A hand-pushed lift table has two fixed wheels. Each needs a guard that keeps shoes from going under it.

- The wheel is 125 mm in diameter and 38 mm wide, with its axle 62.5 mm above the floor.
- It runs between two upright steel fork plates, centred on the axle. Each is 5 mm thick and 64 mm wide in the direction of travel. Their outer faces are 60 mm apart and their lower edges are 35 mm above the floor.
- The guard is carried by these plates and must cover the wheel in front, behind and at both sides.
- Keep at least 5 mm from the tread and 15 mm from the floor, since the table crosses 10 mm door strips.
- It takes knocks from shoes and door frames, indoors.
- 4,000 are needed a year.

The guard has to go right round the wheel and hang from two plates, so I make it a closed loop of 30 x 3 mm flat bar in S235, which bends and welds easily. One strip with four equal bends needs no press tool.

The long sides lie on the outer faces of the fork plates, 60 mm apart inside. The loop is 148 mm long. At its upper edge, 50 mm above the floor, the wheel reaches 61 mm from the axle and the guard's inner face is at 71 mm, which leaves 10 mm. The lower edge is 20 mm above the floor.

The strip overlaps the fork plates by 15 mm in height, enough for a weld along each edge. Its two ends meet with a 1 mm gap in the middle of one long side. There the fork plate backs both of them, so one weld closes the loop and fixes it.

The model, in OpenSCAD:

```openscad
// Toe guard. x is the direction of travel, z is up.
// The origin is straight below the wheel's centre, 35 mm above the floor.

$fn = 96;

PLATE = 5;
WELD_PLAY = 2;
SLEEVE_L = 48;
GUARD_L = 148;
GUARD_H = 30;
GUARD_T = 3;
GUARD_R = 6;    // bend radius at mid-thickness
GUARD_SLIT = 1; // opening between the two ends of the strip
FORK_GAP = SLEEVE_L + WELD_PLAY;
FORK_OUT = FORK_GAP + 2 * PLATE;
GUARD_X = (GUARD_L - GUARD_T) / 2;
GUARD_Y = (FORK_OUT + GUARD_T) / 2;
eps = 0.01;

// Rounded rectangle, grown by d from the middle of the strip
module guard_outline(d) {
    offset(r = GUARD_R + d)
        square([2 * (GUARD_X - GUARD_R), 2 * (GUARD_Y - GUARD_R)], center = true);
}

linear_extrude(height = GUARD_H, center = true)
    difference() {
        guard_outline(GUARD_T / 2);
        guard_outline(-GUARD_T / 2);
        translate([-GUARD_SLIT / 2, GUARD_Y - GUARD_T / 2 - eps])
            square([GUARD_SLIT, GUARD_T + 2 * eps]);
    }
```
